In the latch of a swing-top glass jar, a hand lever pulls the lid down through this link. The user swings it over a tongue on the lid, then presses the lever shut.

Interfaces, measured from the middle plane of the latch and with the jar shut:

- Lower end: two coils in the lever, 5 mm inside, their outer faces 26.5 mm apart. The link bears on the upper inside of each coil, 10.4 mm from the middle.
- Upper end: a tongue of two 2.5 mm wires, 10.5 mm either side of the middle, each with a crook of 1.75 mm inside radius that takes the link.
- The crooks' bearing faces lie 30.5 mm from those in the coils.
- A rubber tab 24 mm wide passes through the link.
- Peak tension: 250 N.
- It must turn freely at both ends, and must not fall out of the lever when slack.
- Boiling water, vinegar and brine.
- 500,000 are needed a year.

A squared, inverted U does the job: a crossbar for the crooks, two legs, and two pins turned inward through the coils. It is 2.5 mm stainless spring wire, with 33 mm between the centres of crossbar and pins, which gives the 30.5 mm between bearing faces.

The legs stand 27.5 mm apart inside. That clears the coils by 0.5 mm a side, the tab by 1.75 mm and the tongue by 2 mm.

The pins run 11.5 mm inward, so a slack loop can't drop out. For the same reason it can't be sprung in: each leg would have to spread by 9.75 mm, past the wire's yield. The wire former therefore bends both pins but leaves one leg 40 degrees open. The lever is hung on the finished pin, and a die closes the other.

At peak the crossbar sees 125 N × 4.5 mm / 1.53 mm³ ≈ 370 MPa, and more inside the corners, against 1,300 MPa proof.

The model, in CadQuery:

```python
"""Clamp loop."""

from math import cos, hypot, radians, tan
import cadquery as cq

WIRE, BEND_R, END_CHAMFER = 2.5, 3, 0.3
NECK_RING_Z = 191
EYE_ROOT_X = 50
EYE_X = 55.5
EYE_R = 2.8
LID_RING_Z = 215
TONGUE_ROOT_X = 47
CROOK_X = 52.5
COIL_R = 3.75
COIL_DROP = 12.5
COIL_SKEW = 25
LOOP_Y, LOOP_PIN = 15, 11.5
EYE_FLEX = 9
TONGUE_FLEX = -8
EYE_RISE = (EYE_X - EYE_ROOT_X) * tan(radians(EYE_FLEX)) + EYE_R / cos(radians(EYE_FLEX))
CROOK_RISE = (CROOK_X - TONGUE_ROOT_X) * tan(radians(TONGUE_FLEX)) + BEND_R / cos(radians(TONGUE_FLEX))
PIVOT_Z = NECK_RING_Z + EYE_RISE + EYE_R - WIRE
CROSSBAR_Z = LID_RING_Z + CROOK_RISE - BEND_R + WIRE
LOOP_X = EYE_X - 2 * COIL_R + COIL_R * cos(radians(COIL_SKEW))
LOOP_Z = PIVOT_Z - COIL_DROP + COIL_R - WIRE
LOOP_H = hypot(CROOK_X - LOOP_X, CROSSBAR_Z - LOOP_Z)


def clamp_loop_path():
    return (
        cq.Workplane("YZ")
        .moveTo(LOOP_Y - LOOP_PIN, 0)
        .lineTo(LOOP_Y - BEND_R, 0)
        .tangentArcPoint((BEND_R, BEND_R))
        .lineTo(LOOP_Y, LOOP_H - BEND_R)
        .tangentArcPoint((-BEND_R, BEND_R))
        .lineTo(-LOOP_Y + BEND_R, LOOP_H)
        .tangentArcPoint((-BEND_R, -BEND_R))
        .lineTo(-LOOP_Y, BEND_R)
        .tangentArcPoint((BEND_R, -BEND_R))
        .lineTo(-LOOP_Y + LOOP_PIN, 0)
        .wire()
    )


path = clamp_loop_path()
diameter = WIRE

result = (
    cq.Workplane("ZX", origin=(0, LOOP_Y - LOOP_PIN, 0))
    .circle(diameter / 2)
    .sweep(path)
    .faces("%PLANE")
    .edges()
    .chamfer(END_CHAMFER)
)
```
